Carries a six-axis arm on top of a robot's cabinet. 50 a year, indoors.

Datum: middle of the upper face, x along the robot.

- Supports: two steel bars under it at x ±244, each with M6 threads at y 0 and ±95. Nothing may stand above the face there.
- Arm foot at x -140: 158 mm across, four M8 on a 136 mm circle at 45°, two 6 mm dowels on the same circle along x. Cores pass up through its middle.
- Tool cables, 5 and 3 mm, pass at x -50, y -15.
- Tray seats: M3 at x 129, 170 and 211, y ±97. Deck cover: M4 at x 10, y -10. Door blocks below: M4 at x ±14, y ±160.
- Load: 125 N m from the arm, in any direction. The foot may tilt by 0.002 rad at most.
- Room: x ±280, y ±175. Beyond that the covers curve down below the upper face.

Stiffness decides here. With the arm leaning forward, the plate bends between its two supports. Taken as hinged there, a 15 mm plate tilts by about 0.0017 rad under 125 N m. At 12 mm it would be 0.0033, which is too much. Stress stays near 10 MPa, so plain 6061 does.

The plate is 530 x 340 mm, cut by laser. The holes for foot, dowels and supports are then made in one jig, so the arm stands true to the frame. The dowel holes are reamed 0.02 mm under size to hold their pins.

The M8 threads go right through the 15 mm. The support screws are countersunk 1 mm below the face, since a cover lies on it.

A 60 mm opening under the foot passes the arm's cores, and a 24 mm hole the tool cables. Behind the arm, where the bending moment has fallen to about half and less, a window of 170 x 130 mm saves 0.9 kg.

The part in build123d (millimetres):

```python
"""Arm plate. z counts from the floor under the robot: the upper face, the brief's datum, lies at z = 682."""

import math
from types import SimpleNamespace
from build123d import *

PITCH = {2.5: 0.45, 3: 0.5, 4: 0.7, 5: 0.8, 6: 1, 8: 1.25, 12: 1, 24: 1}
CLEAR = {2.5: 2.9, 3: 3.4, 4: 4.5, 5: 5.5, 6: 6.6, 8: 9}
SUNK_HEAD = 2.24  # ISO 10642: head over thread diameter
TIGHT = 0.02
WALL = 3
CAB_CORNERS, CAB_Z, CAB_R = (282, 167), 464, 54
DECK_Z = CAB_Z + CAB_CORNERS[1] + CAB_R
LOOM_AT = (-50, -15)
LOOM_WAY = 24
SEAT, SEAT_AT, DECK_SCREW = (102, 18), (170, 97), (10, -10)
PORTAL_X = 244
ARM_PLATE, ARM_Z = (530, 340, 15), DECK_Z - WALL
J1_X = -140
FOOT_PCD = 136
DOWEL = 6
SUB = Mode.SUBTRACT


def up(z):
    return Pos(0, 0, z)


def around(d, n, z=0, start=0, flip=False):
    """n places on a circle, looking up, or down if flipped."""
    return [Rot(0, 0, start + k * 360 / n) * Pos(d / 2, 0, z) * Rot(180 * flip, 0, 0) for k in range(n)]


def grid(xs, ys, z=0, flip=False):
    return [Pos(x, y, z) * Rot(180 * flip, 0, 0) for x in xs for y in ys]


def both(v):
    return (-v, v)


def outline(points):
    """A face in XY through points (x, y) or (x, y, corner radius)."""
    face = Face(Wire.make_polygon([p[:2] for p in points]))
    for x, y, r in (p for p in points if len(p) > 2):
        face = face.fillet_2d(r, [min(face.vertices(), key=lambda v: math.hypot(v.X - x, v.Y - y))])
    return face


def half_section(points):
    """The section of a turned piece in XY (radius, z), from points (diameter, z), (diameter, z, chamfer) or (diameter, z, -radius)."""
    corners, ends = [], [Vector(p[0] / 2, p[1]) for p in points]
    for k, (p, here) in enumerate(zip(points, ends)):
        if len(p) > 2 and p[2] > 0:
            corners += [tuple(here + (other - here).normalized() * p[2])[:2] for other in (ends[k - 1], ends[(k + 1) % len(ends)])]
        else:
            corners.append((here.X, here.Y, *(-r for r in p[2:])))
    return outline(corners)


def holes(places, d, depth, sink=0, ream=False):
    """Plain, countersunk or reamed holes, each along -z of its place; depth is that of the full diameter."""
    return [SimpleNamespace(at=at, d=d, depth=depth, sink=sink, ream=ream, tap=0, tap_depth=0) for at in places]


def sunk(places, m, depth, under=0.1):
    return holes(places, CLEAR[m], depth, sink=round(SUNK_HEAD * m + 2 * under, 1))


def tapped(places, m, depth):
    return [SimpleNamespace(at=at, d=round(m - PITCH[m], 1 + (m < 3)), depth=depth + 2 * PITCH[m], sink=0, ream=False, tap=m, tap_depth=depth) for at in places]


def tapped_through(places, m, thick):
    return tapped(places, m, thick + 2.5 * PITCH[m])


def drill(table):
    """Cuts a table of holes, each with its drill's point."""
    tools = []
    for h in table:
        mouth = [(h.sink + 0.4, 0.2), (h.d, (h.d - h.sink) / 2)] if h.sink else [(h.tap, 0.01), (h.tap, -h.tap_depth), (h.d, -h.tap_depth)] if h.tap else [(h.d, 0.01)]
        tools.append(h.at * Solid.revolve(Plane.XZ * half_section([(0, mouth[0][1]), *mouth, (h.d, -h.depth), (0, -h.depth - 0.3 * h.d)]), 360, Axis.Z))
    add(tools, mode=SUB)


HALF_TURNS = [Rot(0, 0, 0), Rot(0, 0, 180)]
BAR_SCREWS = (-95, 0, 95)
J1_AT = Pos(J1_X, 0, ARM_Z)
SEATS = [Pos(SEAT_AT[0], y, DECK_Z) for y in both(SEAT_AT[1])]
SEAT_SCREWS = grid((0, *both(SEAT[0] / 2 - 10)), [0], 1.5 - WALL)
BLOCK_SCREWS = grid(both(14), [-ARM_PLATE[1] / 2 + 10], ARM_Z - ARM_PLATE[2] - 4, flip=True)


def arm_plate_plan():
    with BuildSketch() as plan:
        RectangleRounded(*ARM_PLATE[:2], 10)
        with Locations((J1_X, 0)):
            Circle(30, mode=SUB)
        with Locations(LOOM_AT):
            Circle(LOOM_WAY / 2, mode=SUB)
        with Locations((125, 0)):
            RectangleRounded(170, 130, 20, mode=SUB)
    return plan.sketch


def arm_plate_holes():
    t = ARM_PLATE[2]
    return (sunk(grid(both(PORTAL_X), BAR_SCREWS, ARM_Z), 6, t + 1, under=1) + tapped_through([J1_AT * p for p in around(FOOT_PCD, 4, 0, 45)], 8, t)
            + holes([J1_AT * p for p in around(FOOT_PCD, 2)], DOWEL - TIGHT, t + 2, ream=True) + tapped([s * p * up(-1.5) for s in SEATS for p in SEAT_SCREWS], 3, 8)
            + tapped([Pos(*DECK_SCREW, ARM_Z)] + [turn * p * up(-4) for turn in HALF_TURNS for p in BLOCK_SCREWS], 4, 10))


plan = arm_plate_plan()
z0 = ARM_Z - ARM_PLATE[2]
z1 = ARM_Z
table = arm_plate_holes()

with BuildPart() as piece:
    extrude(up(z0) * plan, z1 - z0, dir=(0, 0, 1))
    if table:
        drill(table)

result = piece.part
```
